A welding cable up to 45 mm thick runs lengthwise through a robot's rolling forearm, and this part keeps it off the flat motor cable that is wound round the outside. It turns with the forearm, ±190°. It is held in a steel spindle with a bore of 55.4 mm, 18 mm long; lengths count from that bore's rear edge. A rubber sleeve made for 55 mm grips it from 158 to 170 mm ahead. Behind, a V-ring for 55 mm sits between 124 and 132, and the part must pass through a 57 mm hole in a lid whose outer face is at 134. The cable may drag sideways on the rear mouth with 100 N. 300 a year.

Both rubber parts want 55 mm outside, and the cable wants well over 45 inside. Drawn 6061 tube of 55 × 51 gives both and needs no machining along its length. It is cut to 314 mm, faced and anodised, since the cable rubs in it.

It reaches 138 mm behind the datum, so its mouth stands 4 mm clear of the lid and the cable can't catch on the sheet's edge. In front it ends 6 mm beyond the sleeve.

The drag bends the rear overhang with 100 × 138 = 13,800 N mm, only 3 MPa on the tube's 4,260 mm³. The wall could be thinner, but 2 mm leaves room for 0.5 mm chamfers inside and out, which spare the cable and let the rubber slide on. The spindle's 0.4 mm of play takes tube as drawn; a gap-filling compound bonds it there.

CAD program (CadQuery, mm):

```python
"""Guide pipe, drawn along x, which points to its front end; the rear edge of the spindle's bore is at x = 250."""

import cadquery as cq

LEAD = 0.5  # chamfer at the pipe's ends, inside and out

PIPE, PIPE_X = (51, 55), (112, 426)  # the torch cable's way

inner, outer = PIPE
low, high = PIPE_X

pipe = (
    cq.Workplane("YZ", origin=(low, 0, 0))
    .circle(outer / 2)
    .circle(inner / 2)
    .extrude(high - low)
    .faces("<X or >X")
    .edges()
    .chamfer(LEAD)
)

result = pipe
```
